- Job: carries a hand-pulled leather splitter and fixes it to a wooden bench with four wood screws, up to 4.5 mm, driven from above.
- Datum: centre of the underside; x to the right, y to the rear.
- Two steel uprights stand on it, each 6 mm thick, centred at x = ±50.5, from y = -40 to -12. Each has two M3 threads in its foot, at y = -35 and -17, for countersunk screws.
- Above it, moving arms and their screw heads reach x = ±65 near the front, and ±64 further back; the arms themselves reach ±60.
- Loads: 150 N forward, 53 mm above the uprights' feet; or 150 N by hand, either up at y = 66, leaning 22.5° forward and 78 mm above the bench, or down at y = 73.
- It lies flat on the bench, in damp hands and near damp leather.
- Room: 165 x 110 mm. Mass: 0.42 kg at most.
- 3,000 a year.

The base has to spread a tipping load and lie flat, so a plain plate is enough. I take 304 stainless, which needs no paint, laser cut to 148 x 98 mm with 6 mm corners. At 3 mm it weighs 0.34 kg; 4 mm would come to 0.45 and miss the limit.

The upright screws come from below, so their heads must sink. A 7 mm countersink round a 3.4 mm hole is 1.8 mm deep, which leaves 1.2 mm of plate under the head.

The bench holes are 5 mm, on 134 x 80 mm centres. At x = ±67 they lie outside the arms, so a slim screwdriver can go straight down. The worst hand load is a lift at y = 66, which tips the plate about its front edge. As it leans 22.5° forward, it is 139 N up, 115 mm behind that edge, and 57 N forward, 78 mm above it: (139 x 115 + 57 x 78) / 89 gives 230 N, or 115 N on each rear bench screw.

The part in OpenSCAD (millimetres):

```openscad
// Base.

$fn = 96;

CLEAR = 3.4;
PLATE = 3;
BASE_W = 148;
BASE_D = 98;
BASE_R = 6;
BENCH_HOLE = 5;
BENCH_X = 134;
BENCH_Y = 80;
FRONT = -40; // front faces of the uprights
UPRIGHT_D = 28;
UPRIGHT_X = 50.5;
FOOT_Y = [FRONT + 5, FRONT + UPRIGHT_D - 5]; // two screws from below into each upright
FRAME_SINK = 7;
SIDES = [-1, 1];
eps = 0.01;

module both(x, y) {
    for (side = SIDES)
        translate([side * x, y, 0])
            children();
}

module plate() {
    linear_extrude(PLATE)
        offset(r = BASE_R)
            square([BASE_W - 2 * BASE_R, BASE_D - 2 * BASE_R], center = true);
}

module bench_hole() {
    translate([0, 0, -eps])
        cylinder(d = BENCH_HOLE, h = PLATE + 2 * eps);
}

// 90 degree countersink, open at the underside
module foot_hole() {
    translate([0, 0, -eps]) {
        cylinder(d = CLEAR, h = PLATE + 2 * eps);
        cylinder(
            r1 = FRAME_SINK / 2 + eps,
            r2 = CLEAR / 2,
            h = (FRAME_SINK - CLEAR) / 2 + eps
        );
    }
}

module base() {
    difference() {
        plate();
        for (side = SIDES)
            both(BENCH_X / 2, side * BENCH_Y / 2)
                bench_hole();
        for (y = FOOT_Y)
            both(UPRIGHT_X, y)
                foot_hole();
    }
}

base();
```
